Output shaft of a pneumatic swivel drive, 5,000 a year. Stations run rearward from the mounting face.

What it carries, front to back:
- Tool: Ø4 g7, −13 to −3, flat 3.5 across.
- Ball bearing 5 × 11 × 5, −2 to 3, fitted first and from behind.
- Plastic vane hub, also from behind: spline of 12 teeth, module 0.4, bore Ø4.4 to 4.86, with a flat 2.14 from the axis, on the side of the tool's flat. It seats on the teeth's rear ends at 13.5; behind that its bore is Ø4.2.
- Ball bearing 4 × 9 × 4, 16.4 to 20.4, sliding on; then a 0.2 shim and a 0.4 circlip.
- Steel lever, 26.1 to 29.1, pressed on: hole 2.97 square, one corner filled to 1.72 from the axis, 135° counter-clockwise from the tool's flat, seen from behind.
- Adapter behind it, same hole at 3.03, drawn up by an M2 screw.

Loads: 15 N across and 10 N along at the tip. The lever stops the tool with 0.5 N m each way on every stroke, 0.7 at a rare peak. It strikes 8 from the axis, at 27.6, so each blow also pushes the shaft sideways with 63 N, or 88 at the peak. Vane and lever must keep their angle to the flat. Indoor air, 0 to 60 °C.

The lever's blow decides the steel. On a 3 mm square 0.5 N m makes 500/(0.208 × 27) = 89 MPa of shear, 154 MPa equivalent, and I estimate 260 with the R0.2 notch at its root. Stainless 420, bought quenched and tempered, should endure about 340, survives the 364 of a rare peak, and needs no heat treatment after machining. It is turned, milled, hobbed and ground.

The blow's side force bends the shaft behind the rear bearing. At the Ø3.8 circlip groove it makes 62.5 × 7.1 / 5.39 = 82 MPa of bending, besides 46 of shear: 115 equivalent. For the groove's sharp corners I estimate up to 2.5 times that in fatigue, 290, still within the 340. A rare peak makes 290 × 1.4 = 406, over the 340, which the steel survives as it does the square's 364, since it yields only at 600.

Only the collar in front, Ø8 with a Ø6.4 step, is larger than the front bearing's bore, so bearings, vane and lever all pass from behind. The spline's crests are Ø4.9, 0.04 tight in the hub.

The M2 thread's drill point ends at the lever's rear face, which leaves the square solid where the blow enters. The Ø3.7 grinding undercut behind the spigot sees 15 × 10 / 4.97 = 30 MPa of bending and 50 of shear.

A flat across two spline teeth and one cut-back corner of the square let vane and lever go on one way only.

CAD program (FreeCAD, mm):

```python
"""Shaft."""

import math
import FreeCAD as App
import Part
from FreeCAD import Vector

EDGE = 0.2  # broken edges
LEAD = 0.3  # lead-in chamfers
POINT = 118  # degrees, of drills
M2 = 2
M2_PITCH = 0.4
SINK = 0.2  # countersink beyond a thread
RUN_OUT = 2  # pitches drilled beyond a blind thread
FLANGE_T = 9.8
COLLAR_H = 2
CHAMBER_W = 10
CHAMBER_Z = 5.6
REAR_L = 11.2
REAR_WALL = 0.8
FRONT_BEARING = (5, 11, 5)  # 685ZZ, radial clearance MC5, since both rings sit tight
REAR_BEARING = (4, 9, 4)
SEAT_OVER = 0.005
SLIDE_UNDER = 0.006
SHIM_T = 0.2
CIRCLIP_T, CIRCLIP_GROOVE, CIRCLIP_SLOT = 0.4, 3.8, 0.5  # DIN 471 for a shaft of 4
TIP = -13
SHAFT_END = 33.6  # its thread ends behind the lever
OUTPUT_D, OUTPUT_L = 3.99, 10  # spigot 4 g7
FLAT_ACROSS, FLAT_L = 3.5, 8.5  # points the way of the vane
UNDERCUT_D, UNDERCUT_W, UNDERCUT_RAMP, UNDERCUT_ROOT = 3.7, 1.1, 0.4, 0.4  # run-out for the grinding wheel
CENTRE_D, CENTRE_PILOT, CENTRE_DEPTH = 2.4, 1, 2.2  # 60 degree centre hole
SHOULDER_D, SHOULDER_T = 8, 0.8
ABUT_D = 6.4  # bears on the inner ring only
NECK_D, JOURNAL_END = 3.9, 3.5
SPLINE_D, SPLINE_FROM, SPLINE_TO = 4.9, 7.5, 13.5
SPLINE_TEETH, SPLINE_MODULE, SPLINE_SHIFT, SPLINE_PRESSURE = 12, 0.4, 0.25, 20
MASTER_FLAT = 2.1  # across two teeth, in line with the spigot's flat: the vane goes on one way only
SQUARE, SQUARE_ROOT, END_THREAD = 3, 0.2, 3.2
KEY_CORNER, KEY_ANGLE = 1.68, 315  # one corner of the square is cut back: lever and adapter go on one way only
PLATE_T = 3.3
LEVER_T = 3
ADJUSTER_Z = 3.3
PLATE_Z = FLANGE_T + REAR_L
RING_Z = PLATE_Z + PLATE_T
LEVER_Z = RING_Z + ADJUSTER_Z - LEVER_T / 2
SQUARE_L = SHAFT_END - LEVER_Z
NOSE_L = FLANGE_T - CHAMBER_Z
REAR_CHAMBER = CHAMBER_W - NOSE_L
REAR_SEAT = REAR_CHAMBER + REAR_WALL
REAR_JOURNAL = FLANGE_T + REAR_SEAT
SHIM_Z = REAR_JOURNAL + REAR_BEARING[2]
GROOVE_END = SHIM_Z + SHIM_T + CIRCLIP_T
SPLINE_ROOT = SPLINE_MODULE * (SPLINE_TEETH - 2.5 + 2 * SPLINE_SHIFT)
AXIS = Vector(0, 0, 1)


def polar(radius, angle):
    return Vector(radius * math.cos(math.radians(angle)), radius * math.sin(math.radians(angle)), 0)


def section(*corners):
    """Half section for a revolve, from (diameter, z) corners."""
    points = [Vector(d / 2, 0, z) for d, z in corners]
    return Part.Face(Part.makePolygon(points + points[:1]))


def turned(*corners):
    """Solid of revolution about the axis, from (diameter, z) corners."""
    return section(*corners).revolve(Vector(0, 0, 0), AXIS, 360)


def rims(shape, *places):
    """The circular edges about the axis at (diameter, z)."""
    circles = [e for e in shape.Edges if isinstance(e.Curve, Part.Circle)]
    return [e for e in circles if any(abs(2 * e.Curve.Radius - d) < 1e-4 and (e.Curve.Center - Vector(0, 0, z)).Length < 1e-4
                                      for d, z in places)]


def tip_of(d):
    """Length of a drill's point."""
    return d / 2 / math.tan(math.radians(POINT / 2))


def tapped(d, pitch, depth, flat=False):
    """A blind, countersunk thread from z = 0 downward; its core hole ends in a drill's point, or flat."""
    core, floor = d - pitch, -depth - RUN_OUT * pitch
    return turned((0, 0), (d + 2 * SINK, 0), (d, -SINK), (d, -depth), (core, -depth), (core, floor),
                  (0, floor if flat else floor - tip_of(core)))


def spline_outline(minor, major, backlash=0):
    """Involute spline between two diameters, with a gap on +x."""
    pressure = math.radians(SPLINE_PRESSURE)
    base = SPLINE_MODULE * SPLINE_TEETH * math.cos(pressure)

    def half_tooth(d):
        roll = math.acos(min(1, base / d))
        at_pitch = (math.pi / 2 + 2 * SPLINE_SHIFT * math.tan(pressure)) / SPLINE_TEETH
        return math.degrees(at_pitch + math.tan(pressure) - pressure - math.tan(roll) + roll + backlash / d)

    step = 360 / SPLINE_TEETH
    flank = (minor, (minor + major) / 2, major)
    arcs = []
    for tooth in ((k + 0.5) * step for k in range(SPLINE_TEETH)):
        rise, fall = ([polar(d / 2, tooth + side * half_tooth(d)) for d in flank] for side in (-1, 1))
        arcs += [
            Part.Arc(*rise),
            Part.Arc(rise[-1], polar(major / 2, tooth), fall[-1]),
            Part.Arc(*reversed(fall)),
            Part.Arc(fall[0], polar(minor / 2, tooth + step / 2), polar(minor / 2, tooth + step - half_tooth(minor))),
        ]
    return Part.Face(Part.Wire([arc.toShape() for arc in arcs]))


def end_flat(distance):
    """What the cutter takes for one face of the square, on +x, with a radius at its root."""
    cut = Part.makeBox(NECK_D, 2 * NECK_D, SQUARE_L + NECK_D, Vector(distance, -NECK_D, LEVER_Z))
    root = [e for e in cut.Edges if (e.CenterOfMass - Vector(distance, 0, LEVER_Z)).Length < 1e-4]
    return cut.makeFillet(SQUARE_ROOT, root)


front_d, rear_d = FRONT_BEARING[0] + SEAT_OVER, REAR_BEARING[0] - SLIDE_UNDER
shoulder, groove = TIP + OUTPUT_L, GROOVE_END - CIRCLIP_SLOT
cone = (CENTRE_D - CENTRE_PILOT) / 2 / math.tan(math.radians(30))

shaft = turned((0, TIP), (OUTPUT_D, TIP), (OUTPUT_D, shoulder - UNDERCUT_W), (UNDERCUT_D, shoulder - UNDERCUT_W + UNDERCUT_RAMP),
               (UNDERCUT_D, shoulder), (SHOULDER_D, shoulder), (SHOULDER_D, shoulder + SHOULDER_T),
               (ABUT_D, shoulder + SHOULDER_T), (ABUT_D, -COLLAR_H), (front_d, -COLLAR_H), (front_d, JOURNAL_END),
               (NECK_D, JOURNAL_END), (NECK_D, REAR_JOURNAL), (rear_d, REAR_JOURNAL), (rear_d, groove),
               (CIRCLIP_GROOVE, groove), (CIRCLIP_GROOVE, GROOVE_END), (rear_d, GROOVE_END), (rear_d, LEVER_Z),
               (NECK_D, LEVER_Z + EDGE), (NECK_D, SHAFT_END), (0, SHAFT_END))
shaft = shaft.makeFillet(UNDERCUT_ROOT, rims(shaft, (UNDERCUT_D, shoulder)))
shaft = shaft.makeChamfer(LEAD, rims(shaft, (OUTPUT_D, TIP), (front_d, JOURNAL_END), (NECK_D, SHAFT_END)))

spline = spline_outline(SPLINE_ROOT, SPLINE_D).extrude(Vector(0, 0, SPLINE_TO - SPLINE_FROM))
shaft = shaft.fuse(spline.translated(Vector(0, 0, SPLINE_FROM))).removeSplitter()
shaft = shaft.cut(turned((SPLINE_D - 2 * LEAD, SPLINE_TO), (SPLINE_D + 2 * LEAD, SPLINE_TO - 2 * LEAD),
                         (SPLINE_D + 2 * LEAD, SPLINE_TO)))

shaft = shaft.cut(Part.makeBox(OUTPUT_D, OUTPUT_D, FLAT_L, Vector(-OUTPUT_D / 2 - FLAT_ACROSS, -OUTPUT_D / 2, TIP)))
shaft = shaft.cut(Part.makeBox(SPLINE_D, SPLINE_D, SPLINE_TO - SPLINE_FROM,
                               Vector(-MASTER_FLAT - SPLINE_D, -SPLINE_D / 2, SPLINE_FROM)))

for angle in (0, 90, 180, 270):
    shaft = shaft.cut(end_flat(SQUARE / 2).rotated(Vector(0, 0, 0), AXIS, angle)).removeSplitter()
shaft = shaft.cut(end_flat(KEY_CORNER).rotated(Vector(0, 0, 0), AXIS, KEY_ANGLE)).removeSplitter()

shaft = shaft.cut(turned((0, TIP), (CENTRE_D, TIP), (CENTRE_PILOT, TIP + cone), (CENTRE_PILOT, TIP + CENTRE_DEPTH),
                         (0, TIP + CENTRE_DEPTH + tip_of(CENTRE_PILOT))))
shaft = shaft.cut(tapped(M2, M2_PITCH, END_THREAD).translated(Vector(0, 0, SHAFT_END)))

result = shaft.removeSplitter()
Part.show(result)
```
